A laser receiver stands on a tall mast beside the blade of a concrete screed. The mast is clamped to a 30 mm square aluminium post with 4 mm corners, and this piece steadies the post 195 mm up its 330 mm height. Take the post's centre as datum, with x toward the blade and y outward. An aluminium gusset plate stands square to x with its face at x 59. At this level it spans y -87 to 22. An upright 6 mm web, y -3 to 3, joins post and gusset below and backs the gusset against a push in x; it ends 3 mm under this piece. The mast runs past the post's outer side, with its surface at y 35. A 100 N knock at the receiver becomes about 840 N here, in either horizontal direction. All joints are welded. 600 a year, used outdoors.

The post needs holding both ways at one level, so a flat horizontal plate does it: 6 mm 6061-T6, laser-cut and welded to post and gusset.

The plate wraps two faces of the post, the one toward the gusset and the inner one. A push in x then meets one edge and a push in y the other. The outer side stays free for the mast, as the plate stops at y 11. The notch has a 2 mm corner radius, which fits round the tube's 4 mm corner.

From the post the plate widens to 86 mm along the gusset, y -75 to 11, because the moment grows that way. A sideways 840 N acts 59 mm from the gusset: 49,600 N mm over 6 x 86² / 6 = 7,400 mm³ gives 7 MPa. That leaves plenty for weld softening and years of knocks. The sloping edge only removes metal that carries little.

CAD program (build123d, mm):

```python
"""Upper shelf."""

from build123d import *

RAIL = 30
BLADE_X = -1208
BEAM_W = 30
BEAM_X = BLADE_X - BEAM_W
MAST_X = -1303
SHELF_T = 6


def outline(*points, mode=Mode.ADD):
    """A polygon; a third number rounds that corner."""
    with BuildSketch() as shape:
        with BuildLine():
            Polyline(*[p[:2] for p in points], close=True)
        make_face()
        for p in points:
            if len(p) == 3:
                fillet(shape.vertices().sort_by_distance((p[0], p[1], 0))[0], p[2])
    add(shape.sketch, mode=mode)


SHELF_BACK = BEAM_X - SHELF_T - MAST_X

with BuildPart() as part:
    with BuildSketch():
        outline((SHELF_BACK, -75), (SHELF_BACK, 11), (RAIL / 2, 11), (RAIL / 2, -RAIL / 2, 2), (-11, -RAIL / 2), (-11, -28, 4))
    extrude(amount=SHELF_T / 2, both=True)

result = part.part
```
